Under a drone's hull, level rails carry the payload between the landing legs. We need the piece that fixes a rail to a leg at any height, without drilling the leg.

- Leg: thin-walled round tube, 32 mm outside, leaning 19.5° in a plane parallel to the rail's face.
- Rail: 15 mm square, its near face 27 mm from the leg's axis. An M5 screw comes through the rail and reaches up to 9 mm past that face. It must not touch the tube.
- Load: 240 N along the leg in a hard landing.
- The height must stay adjustable when the payload changes.
- One more on each aircraft holds a 32 mm camera barrel, so the need is nine per aircraft, 540 a year.
- Rain and vibration.

A slit ring grips a thin tube evenly and can be moved by loosening one screw. The legs spread downward, so a rail at a new height needs new holes, but the leg doesn't. I mill it from 6061 plate: profile and bore first, then the threads and the slit.

The ring has a 32 mm bore, 3.5 mm of wall and is 16 mm thick. An M4 screw closes a 2 mm slit between two ears. At 2 kN of preload the tube is squeezed from both sides with at least that force, so with friction of 0.15 it holds 2 × 2,000 × 0.15 = 600 N, against 240 N needed.

Opposite the ears, a flat pad 14 mm wide meets the rail 27 mm from the axis. Because the leg leans parallel to that face, the pad needs no angle, and one form fits every corner. The M5 thread has 11 mm of metal before the bore, so a 9 mm reach stops 2 mm short of the tube. Fillets of 4.5 mm join ears and ring.

The part in build123d (millimetres):

```python
"""Leg clamp."""

from math import acos, atan2, cos, hypot, sin, sqrt
from build123d import *

CLEAR = {3: 3.4, 4: 4.5, 5: 5.5, 6: 6.6}
LEG_D = 32
EAR_W, EAR_L, PINCH_OUT, SLIT, RING_BLEND = 16, 11.5, 7, 2, 4.5
LEG_CLAMP_R, LEG_CLAMP_T, LEG_CLAMP_PAD = 19.5, 16, 27
ON_BASE = (Align.CENTER, Align.CENTER, Align.MIN)
UNDER = (Align.CENTER, Align.CENTER, Align.MAX)


def belt(*circles):
    """The face inside a taut belt round circles (x, y, r), listed anticlockwise; r = 0 is a corner."""
    spans, edges = [], []
    for (ax, ay, ar), (bx, by, br) in zip(circles, circles[1:] + circles[:1]):
        out = atan2(by - ay, bx - ax) - acos((ar - br) / hypot(bx - ax, by - ay))
        spans.append((Vector(ax + ar * cos(out), ay + ar * sin(out)), Vector(bx + br * cos(out), by + br * sin(out)), br))
    for (a, b, r), (c, _, _) in zip(spans, spans[1:] + spans[:1]):
        edges += [Edge.make_line(a, b)] + ([Edge.make_tangent_arc(b, b - a, c)] if r else [])
    return Face(Wire(edges))


def nearest(shapes, *points):
    return [shapes.sort_by_distance(Vector(p))[0] for p in points]


def ring_plan(radius, *lobes):
    """A clamp's outline: the ring, its seat toward +y, and the pinch ears toward -y."""
    with BuildSketch() as plan:
        add(belt((0, 0, radius), *lobes))
        with Locations((0, -radius)):
            RectangleRounded(EAR_W, 2 * EAR_L, 1)
        fillet(nearest(plan.vertices(), *[(s * EAR_W / 2, -sqrt(radius ** 2 - EAR_W ** 2 / 4)) for s in (1, -1)]), RING_BLEND)
    return plan.sketch


def pinch_ring(plan, radius, thick):
    """The slit body, with an M4 pinch screw from +x."""
    with BuildPart() as p:
        extrude(plan, amount=thick / 2, both=True)
        Box(SLIT, 2 * radius, thick, align=(Align.CENTER, Align.MAX, Align.CENTER), mode=Mode.SUBTRACT)
        with Locations(Pos(0, -radius - PINCH_OUT) * Rot(0, 90, 0)):
            Cylinder(CLEAR[4] / 2, EAR_W, align=ON_BASE, mode=Mode.SUBTRACT)
            Cylinder(2, EAR_W, align=UNDER, mode=Mode.SUBTRACT)
    return p.part


def leg_clamp_plan():
    return ring_plan(LEG_CLAMP_R, (7, LEG_CLAMP_PAD - 1, 1), (-7, LEG_CLAMP_PAD - 1, 1))


with BuildPart() as p:
    add(pinch_ring(leg_clamp_plan(), LEG_CLAMP_R, LEG_CLAMP_T))
    Hole(LEG_D / 2)
    Cylinder(2.5, LEG_CLAMP_PAD, rotation=(-90, 0, 0), align=ON_BASE, mode=Mode.SUBTRACT)

result = p.part
```
